Each scrubbing roller of a floor robot runs at its free end on a sealed ball bearing, 12 mm bore, 28 mm outside and 8 mm wide, and this stub carries that bearing. It stands on the inner face of a 3 mm steel plate, square to it, at a 6.6 mm hole; that face is the datum. The bearing must lie from 7 to 15 mm inside the datum. Its inner ring is 17.1 mm across and stands still, while the outer ring turns with the roller at 750 rpm. At worst the whole deck rests on this corner with 70 N. Water and detergent are always about. The machine takes two, which makes 3,000 a year.

The bearing fixes most of this piece: a 12.01 mm seat, 0.01 over the bore, so that the inner ring is a press fit and can't creep. Below the seat a 16 mm shoulder, 7 mm long, sets the bearing's distance from the plate. It is smaller than the 17.1 mm inner ring, so nothing rubs on the seal or the turning ring.

An M6 thread, 10 mm deep from the foot, takes a screw through the plate. It is blind, so water can't pass along it into the roller.

Strength is no issue. With 70 N at the bearing's middle, 4 mm from the shoulder, the hollow seat sees 280 / 159 = 1.8 MPa.

I turn it from stainless steel 303, which cuts freely and needs no coating that would spoil the seat. Two chuckings do both ends. The seat's tip is tapered, to start the bearing straight.

The part in CadQuery (millimetres):

```python
"""Idler stub."""

import cadquery as cq

BEARING = (12, 28, 8)  # 6001

BEARING_SEAT = BEARING[0] + 0.01
STUB_PROFILE = [(0, 10), (6, 10), (6, 0), (16, 0), (16, 7), (BEARING_SEAT, 7), (BEARING_SEAT, 14.5), (11, 15), (0, 15)]

stub = (
    cq.Workplane("XZ")
    .polyline([(d / 2, z) for d, z in STUB_PROFILE])
    .close()
    .revolve(360, (0, 0, 0), (0, 1, 0))
)

result = stub
```
